Front half of a serving robot's torso, free of tray load, meeting the rear half at y = 0. Heights from the floor; y forward of the axis.

- Waist: fits a ring of 203 mm bore and reaches down to 664 mm inside it.
- Shoulders: an axis across the robot at 1,031 mm. Bonded rings of 103.8 mm diameter end at x = ±221. A 4 mm pin locates each, 6 mm inboard, pointing forward and 31 degrees down.
- Neck: a 92 mm tube enters from above.
- Dealers reach the rear half's controls (x ±75, heights 945 to 1,120 mm) by straight driver from the front. The touch panel's four screws, at x ±69 mm, point forward and 17 degrees down; their lines cross y = 0 at heights of 1,002 and 1,056 mm.
- That access has a 240 x 170 mm cover, centred at 1,012 mm, on 6 mm foam tape; M4 screws at x ±111, ±42 mm from centre.
- Tray-sensor leads leave at 868 mm through a 20 mm grommet hole.
- The tray begins at y = 177.
- 150 a year.

A light, rounded cover at 150 a year suits vacuum forming: ABS, 4 mm on average, over a raised tool. The shell narrows forward from the seam, and its flat top falls away by 3 degrees, so it comes off the tool.

The chest is about 160 mm deep at its fullest, which keeps it behind the tray. Half bosses of 112 mm outside diameter surround the shoulder rings. A spigot of 101.4 mm radius enters the waist ring with 0.1 mm for adhesive, and the neck opening leaves 1 mm round the 92 mm tube. The tool sizes only the inside, and the wall runs from 2.3 to 6 mm. Before bonding, the spigot's outside is therefore sanded to 101.4 mm radius where it stands proud, and a gap-filling adhesive makes up the thin places.

The access opening is milled after forming: 204 x 134 mm with 24 mm corners, centred at 1,012 mm. The cover overlaps it by 18 mm all round. The lines of the touch panel's screws meet the front wall at 955 and 1,011 mm, within the opening's 945 to 1,079 mm. Holes of 5 mm take M4 heat-set inserts; at x ±111 they lie just outside the 6 mm tape, so the seal runs unbroken. The lead's 20 mm hole and the two pin holes are drilled square to the surface. The shell is painted.

The part in FreeCAD (millimetres):

```python
"""Torso front."""

import math
import FreeCAD as App
import Part
from FreeCAD import Vector

WALL = 4
BOND, SEAM = 0.1, 0.16  # glue lines: behind a shell, and between two halves
RING_BORE = 203
SPIGOT_R, TORSO_END = RING_BORE / 2 - BOND, 664  # the torso ends inside the waist ring
TORSO = [  # height, half width, depth of the back, depth of the front
    (664, 95, 96, 96), (684, 107, 106, 106), (760, 153, 132, 132), (860, 199, 152, 152), (960, 219, 161, 160),
    (1030, 218, 158, 153), (1075, 208, 146, 135), (1115, 184, 129, 106), (1140, 157, 108, 76), (1150, 143, 97, 61)]
TORSO_TOP, TORSO_EDGE, COLLAR_BLEND = 1138, 15, 10
TOP_DRAFT = 3  # the flat top falls away from the seam
COLLAR = [(1129, 136, 85, 69), (1138, 124, 75, 63), (1145, 94, 63, 57), (1148, 50, 44, 44)]
NECK_R = 46
NECK_PLAY = 1
NECK_TOP = 1149.5
SHOULDER_Z, BOSS_D, BOSS_X = 1031, 112, 221
CHEST_Z = 1012
CHEST_CUT = (204, 134, 24)
CHEST_SCREW = (111, 42)
ELBOW_Y = 230
ELBOW_Z = 894
ELBOW_DROP = ELBOW_Z - SHOULDER_Z
TRAY_LEAD_Z = 868
SEAT_DOWEL, SEAT_DOWEL_AT = (4, 10), 6  # ISO 2338; through the torso's boss, it clocks a shoulder ring and sets its depth
SMALL_GROMMET = 20
SIDES = (-1, 1)  # left, right


def four(x, y):
    return [(-x, -y), (x, -y), (x, y), (-x, y)]


def spot(body, x, z):
    """The point where a ray forward from inside leaves a body, and the normal there."""
    ray = Part.makeLine(Vector(x, 10, z), Vector(x, 400, z))
    point = max((v.Point for v in body.common(ray).Vertexes), key=lambda p: p.y)
    face = min(body.Faces, key=lambda f: f.distToShape(Part.Vertex(point))[0])
    return point, face.normalAt(*face.Surface.parameter(point))


def rounded_window(width, height, radius, z):
    """A prism along y from the seam forward."""
    prism = Part.makeBox(width, 400, height, Vector(-width / 2, 0, z - height / 2))
    return prism.makeFillet(radius, [e for e in prism.Edges if e.BoundBox.YLength > 1])


def pins(spots, d, depth=8):
    """Holes square to a shell, one at each spot."""
    holes = []
    for point, normal in spots:
        circles = [Part.Wire(Part.makeCircle(d / 2, point + normal * step, normal)) for step in (-depth, 0, depth)]
        holes.append(Part.makeLoft(circles, True))
    return holes


def oval(rows, wall, count):
    """A loft through level ellipses on the smooth line through rows."""
    curve = Part.BSplineCurve()
    curve.interpolate([Vector(row[1], row[3], row[0]) for row in rows])
    line = curve.toShape()
    sections = []
    for k in range(count + 1):
        u = line.getParameterByLength(line.Length * k / count)
        at, way = line.valueAt(u), line.tangentAt(u)
        slopes = way.x / way.z, way.y / way.z
        rise = wall * sum(slopes) / math.hypot(2, sum(slopes))
        wide, deep = (size - wall * math.hypot(1, s) + s * rise for size, s in zip((at.x, at.y), slopes))
        centre = Vector(0, 0, at.z + rise)
        if wide >= deep:  # the major axis comes first
            ellipse = Part.Ellipse(centre + Vector(wide, 0, 0), centre + Vector(0, deep, 0), centre)
        else:
            ellipse = Part.Ellipse(centre + Vector(0, deep, 0), centre - Vector(wide, 0, 0), centre)
        sections.append(Part.Wire(ellipse.toShape()))
    return Part.makeLoft(sections, True, False, False, 8)


def torso_body(wall=0.0, past=0):
    above = Part.makeBox(800, 800, 100, Vector(-400, -400, -wall))
    above.Placement = App.Placement(Vector(0, 0, TORSO_TOP), App.Rotation(Vector(1, 0, 0), -TOP_DRAFT))
    body = oval(TORSO, wall, 26).cut(above)
    top = max(body.Faces, key=lambda f: f.CenterOfMass.z)
    body = body.makeFillet(TORSO_EDGE - wall, top.Edges)

    body = body.fuse(oval(COLLAR, wall, 8))
    top = next(f for f in body.Faces if len(f.Wires) == 2)  # the flat top, with the collar standing in it
    foot = min(top.Wires, key=lambda w: w.BoundBox.XLength)
    body = body.makeFillet(COLLAR_BLEND + wall, foot.Edges)

    body = body.cut(Part.makeBox(800, 800, 100, Vector(-400, -400, TORSO_END + 6 - 100)))
    spigot = Part.makeCylinder(SPIGOT_R - wall, 40 + past, Vector(0, 0, TORSO_END - past))
    neck = Part.makeCylinder(NECK_R + NECK_PLAY + WALL - wall, 25 + past, Vector(0, 0, NECK_TOP - 25))
    reach = BOSS_X - BOND + past
    boss = Part.makeCylinder(BOSS_D / 2 - wall, 2 * reach, Vector(-reach, 0, SHOULDER_Z), Vector(1, 0, 0))
    return body.fuse(spigot).fuse(neck).fuse(boss)


def chest_spots(body):
    return [spot(body, x, CHEST_Z + z) for x, z in four(*CHEST_SCREW)]


def seat_dowel_spots():
    """On the bosses of the shoulders, forward and 31 degrees down from their axis."""
    out = Vector(0, ELBOW_Y, ELBOW_DROP).normalize()
    return [(Vector(side * (BOSS_X - SEAT_DOWEL_AT), 0, SHOULDER_Z) + out * (BOSS_D / 2), out) for side in SIDES]


def half_shell(body, wall):
    """A body less the room inside it, trimmed back from the seam by half the glue line."""
    behind = Part.makeBox(1200, 600, 1200, Vector(-600, SEAM / 2 - 600, 0))
    return body.cut(behind).cut(torso_body(wall, 10))


body = torso_body()
shell = half_shell(body, WALL)
shell = shell.cut(rounded_window(*CHEST_CUT, CHEST_Z))
holes = pins(chest_spots(body), 5)  # M4 heat-set inserts
holes += pins([spot(body, 0, TRAY_LEAD_Z)], SMALL_GROMMET)
holes += pins(seat_dowel_spots(), SEAT_DOWEL[0] + BOND)
for hole in holes:
    shell = shell.cut(hole)

result = shell
Part.show(result)
```
